Under the thin plastic deck of a console drawer we need something that bears the user's hands: 100 N, spread over roughly a palm's area near the front. 3,000 a year.

Sizes run x from the centre, y from the rack face, z from the unit's underside. The pan below has its floor at z 2 and takes M3 screws from beneath at x −185, −110, −6, 90, 185, in rows at y 55, 132 and 315. Above, the skin's underside is at z 18, with 1 mm foam tape to go between.

The skin is sunk for the keys and lock lights over x ±187, y 148 to 278, and for the touchpad over x −101 to −15, y 58 to 142; nothing may lie under those areas. The deck's side walls are at x ±202.1, the pan's front wall ends at y 32.2, and hinge leaves start at y 357. Leads run across the pan's floor.

The hands' load has to reach the pan without resting on keyboard or touchpad, so this is a plate on posts with one large window. It is 1.0 mm DC01 steel, turret-punched, bent and zinc plated; nobody sees it.

Its top lies at z 17, which leaves exactly the tape's millimetre. Fifteen M3 standoffs, 15 mm long, are pressed into it and reach the floor, so the screws go in from below and none shows.

Beside the touchpad, the front posts are at most 96 mm apart. With 100 N spread over that span and an 80 mm wide strip, bending is 100 × 96 / 8 = 1200 N mm over 13.3 mm³, or 90 MPa. Ahead of the touchpad the plate is only 22 mm wide between posts 104 mm apart; that strip is the weak spot. Flat, it would be too weak: 100 × 104 / 8 = 1300 N mm over 3.7 mm³ is about 350 MPa, and DC01 yields at 280 MPa at most, so a palm there could bend it for good. Its front edge is therefore folded down 9 mm from x −125 to 9, past both posts; 1300 N mm over the folded strip's 22 mm³ is about 60 MPa. A notch at each end keeps the sheet from tearing at the bend. The posts stand 10 mm behind the strip's middle, so a palm also twists it, which this sum leaves out; the strip still needs a load test.

The window leaves only 12 mm of plate beside the keys, with no post for 183 mm. The sides are therefore folded down 9 mm, and the rear edge 8 mm. All the folds end at least 6 mm above the floor, so leads pass beneath.

The model, in CadQuery:

```python
"""Deck plate. Bears the hands under the deck's skin"""

import cadquery as cq

THIN = 1
PAN_FRONT = 31
DECK_Z = 19.2
SKIN = 1.2
DECK_WALL = (202.1, 203.3)
HINGE_BAY = 356
TAPE = 1
PLATE_TOP = DECK_Z - SKIN - TAPE
PLATE_POSTS = [(x, y) for x in (-185, -110, -6, 90, 185) for y in (55, 132, 315)]
KEYS_Y = 153.3
RECESS = 5
TOUCH = (-58.3, 100)
TOUCH_SIZE = (80, 77)
FRONT_FOLD = (-125, 9)  # past the posts on both sides of the touchpad
RELIEF = (2, 3)  # width and depth of the notch at each end of the front fold


def about(middle, size):
    return middle - size / 2, middle + size / 2


def plate_window():
    """Corners of the opening round keys, lights and touchpad."""
    (x0, x1), y0, y1 = about(TOUCH[0], TOUCH_SIZE[0] + 9), TOUCH[1] - TOUCH_SIZE[1] / 2 - 5, KEYS_Y - RECESS - 2
    return [(x0, y0), (x1, y0), (x1, y1), (189, y1), (189, 281), (-189, 281), (-189, y1), (x0, y1)]


top, x, rear = PLATE_TOP, DECK_WALL[0] - 1, HINGE_BAY - 1
front, back = PAN_FRONT + 3, rear - 2 * THIN
bend = 2 * THIN  # outer radius; the inner one is THIN

# Top sheet with its two side flanges
plate = (
    cq.Workplane("XZ", origin=(0, back, 0))
    .moveTo(x, 8)
    .lineTo(x, top - bend)
    .tangentArcPoint((x - bend, top), relative=False)
    .lineTo(-x + bend, top)
    .tangentArcPoint((-x, top - bend), relative=False)
    .lineTo(-x, 8)
    .lineTo(-x + THIN, 8)
    .lineTo(-x + THIN, top - bend)
    .tangentArcPoint((-x + bend, top - THIN), relative=False)
    .lineTo(x - bend, top - THIN)
    .tangentArcPoint((x - THIN, top - bend), relative=False)
    .lineTo(x - THIN, 8)
    .close()
    .extrude(back - front)
)

# Rear flange
flange = (
    cq.Workplane("YZ", origin=(2.5 - x, 0, 0))
    .moveTo(rear, 9)
    .lineTo(rear, top - bend)
    .tangentArcPoint((rear - bend, top), relative=False)
    .lineTo(rear - 20, top)
    .lineTo(rear - 20, top - THIN)
    .lineTo(rear - bend, top - THIN)
    .tangentArcPoint((rear - THIN, top - bend), relative=False)
    .lineTo(rear - THIN, 9)
    .close()
    .extrude(2 * (x - 2.5))
)

# Front flange; it stiffens the strip ahead of the touchpad
x0, x1 = FRONT_FOLD
front_flange = (
    cq.Workplane("YZ", origin=(x0, 0, 0))
    .moveTo(front, 8)
    .lineTo(front, top - bend)
    .tangentArcPoint((front + bend, top), relative=False)
    .lineTo(front + 10, top)
    .lineTo(front + 10, top - THIN)
    .lineTo(front + bend, top - THIN)
    .tangentArcPoint((front + THIN, top - bend), relative=False)
    .lineTo(front + THIN, 8)
    .close()
    .extrude(x1 - x0)
)

# Room in the top sheet for the front bend and its two notches
room = (
    cq.Workplane("XY", origin=((x0 + x1) / 2, front + RELIEF[1] / 2, top))
    .rect(x1 - x0 + 2 * RELIEF[0], RELIEF[1])
    .extrude(-THIN)
)

window = cq.Workplane("XY", origin=(0, 0, top)).polyline(plate_window()).close().extrude(-THIN)
holes = cq.Workplane("XY", origin=(0, 0, top)).pushPoints(PLATE_POSTS).circle(4.2 / 2).extrude(-THIN)

result = plate.cut(room).union(front_flange).union(flange).cut(window).cut(holes)
```
